While one hand tightens a keyless drill chuck, the other holds this piece, which must pass up to 7.5 N m to the chuck's body without slipping. It goes on from behind over a hardened stub of 26.6 mm js6 with straight serrations 0.35 mm deep, up to a shoulder. Measured from that shoulder, the serrations run from 1.3 to 17.3 mm back, where the stub ends, and the last 2 mm must stay free for removal wedges. Inside the stub is a precise taper socket of about 15.7 mm that must stay straight. Ahead of the shoulder turns a shell with a 46 mm neck, ending 0.8 mm short of it, and chips should be kept out of that gap. Hands are oily, the outside may not exceed 60 mm, and 10,000 a year are wanted.

Only hand torque passes here, so free-cutting steel, turned from bar and left soft, is enough, and hard serrations can bite into it. Blackening guards it against rust.

A full-length press fit would squeeze the socket unevenly. I let the ring touch on two bands only, each 2 mm wide and set near the two ends of the grip, and relieve the bore to 36 mm between them. The bands are 26.57 mm, 0.03 mm tight. With ± 0.01 mm on the bore and js6 on the stub, the fit stays between 0.013 and 0.047 mm tight. I estimate 22 N m of hold at the loosest, still to be tested. A lead-in 1.5 mm long starts the pressing.

A skirt of 46.4 mm bore reaches 2 mm ahead of the shoulder and so covers 1.2 mm of the turning neck. The diamond knurl, 51 mm across and 11.6 mm long, gives oily fingers a hold. The ring is 16 mm long and leaves 3.3 mm of stub for the wedges.

The part in FreeCAD (millimetres):

```python
"""Holding ring. z runs backward from the skirt's front edge; the stub's shoulder lies at z = 2."""

import math

import FreeCAD as App
import Part
from FreeCAD import Vector

EDGE = 0.5
GRIP_D, RIM_D, KNURL_TEETH, KNURL_STEP, KNURL_DEPTH = 51, 50.4, 110, 1.45, 0.5
SLEEVE_D = 49.8
STUB_D = 26.6
RING_L = 16
RING_FRONT_L = 1.2
RING_GRIP_L = 11.6
RING_R = 2
SKIRT_D, SKIRT_L = 46.4, 2
RING_FIT = 0.03
RING_LEAD = 1.5
RING_BAND = 2
RING_RELIEF_D = 36
RING_BORE_D = STUB_D - RING_FIT


def half_section(*corners):
    """Corners given as (diameter, z), as points of the half section."""
    return [Vector(d / 2, 0, z) for d, z in corners]


def knurl(length):
    """A band of four-sided teeth: on a grid of half teeth, points and hollows take turns."""
    rows, columns = round(2 * length / KNURL_STEP), 2 * KNURL_TEETH
    grid = []
    for row in range(rows + 1):
        points = []
        for k in range(columns):
            r = GRIP_D / 2 - KNURL_DEPTH * ((row + k) % 2)
            angle = 2 * math.pi * k / columns
            points.append(Vector(r * math.cos(angle), r * math.sin(angle), row * KNURL_STEP / 2))
        grid.append(points)
    flanks = []
    for row in range(rows + 1):
        for k in range(row % 2, columns, 2):
            for beside in (k - 1, k + 1):
                for next_row in (row - 1, row + 1):
                    if 0 <= next_row <= rows:
                        a, b, c = grid[row][k], grid[row][beside % columns], grid[next_row][k]
                        flanks.append(Part.Face(Part.makePolygon([a, b, c, a])))
    ends = [Part.Face(Part.makePolygon(grid[row] + [grid[row][0]])) for row in (0, -1)]
    band = Part.Solid(Part.Shell(flanks + ends))
    return band.cut(Part.makeCylinder(GRIP_D / 2 - 3 * KNURL_DEPTH, length + 2, Vector(0, 0, -1)))


grip_end, relief, relief_end = RING_FRONT_L + RING_GRIP_L, SKIRT_L + RING_LEAD + RING_BAND, RING_L - RING_BAND

outside = half_section(
    (SKIRT_D, 0), (RIM_D - 2 * EDGE, 0), (RIM_D, EDGE), (RIM_D, RING_FRONT_L), (SLEEVE_D, RING_FRONT_L),
    (SLEEVE_D, grip_end), (RIM_D, grip_end), (RIM_D, RING_L - RING_R))
inside = half_section(
    (RIM_D - 2 * RING_R, RING_L), (RING_BORE_D, RING_L), (RING_BORE_D, relief_end), (RING_RELIEF_D, relief_end),
    (RING_RELIEF_D, relief), (RING_BORE_D, relief), (RING_BORE_D, SKIRT_L + RING_LEAD),
    (RING_BORE_D + 2 * EDGE, SKIRT_L), (SKIRT_D, SKIRT_L), (SKIRT_D, 0))
bend = RING_R * math.sqrt(0.5)
middle = Vector(RIM_D / 2 - RING_R + bend, 0, RING_L - RING_R + bend)
rounding = Part.Arc(outside[-1], middle, inside[0]).toShape()
section = Part.Face(Part.Wire(Part.makePolygon(outside).Edges + [rounding] + Part.makePolygon(inside).Edges))

ring = section.revolve(Vector(0, 0, 0), Vector(0, 0, 1), 360)
ring = ring.fuse(knurl(RING_GRIP_L).translated(Vector(0, 0, RING_FRONT_L)))

result = ring
Part.show(result)
```
